A robot cell stands on a flat steel deck, and a forklift picks it up from the side. This part is the upright edge along each long side of that deck. Datum: x = 0 at the robot's axis, heights down from the deck's underside.

- Deck: x = −680 to 805; it lies on this part's top edge.
- End skirts, 47 deep, butt against the inner face at both ends, and a 40 deep tube at x = −598 to −538.
- Box rails behind the fork openings reach 20 down.
- Cross tubes further in, 40 deep, at x = −88 to −28, 45 to 105 and 405 to 465.
- An outrigger channel, 3 to 47 down, is fixed outside at x = −680 to −588.
- Forks 125 wide enter near x = −222 and 255, and want 60 free on each side.
- Load: 2.5 kN from each fork, jolts included.
- Indoors; 600 a year.

The forks decide this shape. The plate is S235, laser cut in one piece with both openings and then welded to its neighbours, so it needs no tooling and no bending.

It is 1,485 long, like the deck, and 47 deep, so its lower edge is level with the end skirts and the outrigger. Each opening is 27 high. That leaves a 20 mm strip above it, flush with the rail behind, so a fork bears on both together.

At the top the openings are 250 and 265 wide, which gives a 125 fork its 60 on each side. Their ends slope by 15 over the height. The front opening's mouth runs from 107.5 to 402.5 and so stays just clear of the cross tubes. The rear one's sloping end overlaps a tube by under 2, far from the fork.

At 6 thick, a fork's 2.5 kN over 125 mm presses with 3.3 MPa. No opening comes near the outrigger: the plate is whole from −680 to −362.5.

CAD program (build123d, mm):

```python
"""Side skirt."""

from build123d import *

DECK_REAR = -680
DECK_FRONT = 805
SKIRT_T, SKIRT_H, FORK_H, FORK_SLOPE = 6, 47, 27, 15
FORK_OPENINGS = [(-355, -90), (115, 395)]

corners = [(DECK_REAR, 0), (DECK_REAR, -SKIRT_H)]
for start, end in FORK_OPENINGS:
    corners += [(start - FORK_SLOPE / 2, -SKIRT_H), (start + FORK_SLOPE / 2, FORK_H - SKIRT_H), (end - FORK_SLOPE / 2, FORK_H - SKIRT_H), (end + FORK_SLOPE / 2, -SKIRT_H)]
with BuildPart() as skirt_plate:
    with BuildSketch():
        Polygon(*corners, (DECK_FRONT, -SKIRT_H), (DECK_FRONT, 0), align=None)
    extrude(amount=SKIRT_T)

result = skirt_plate.part
```
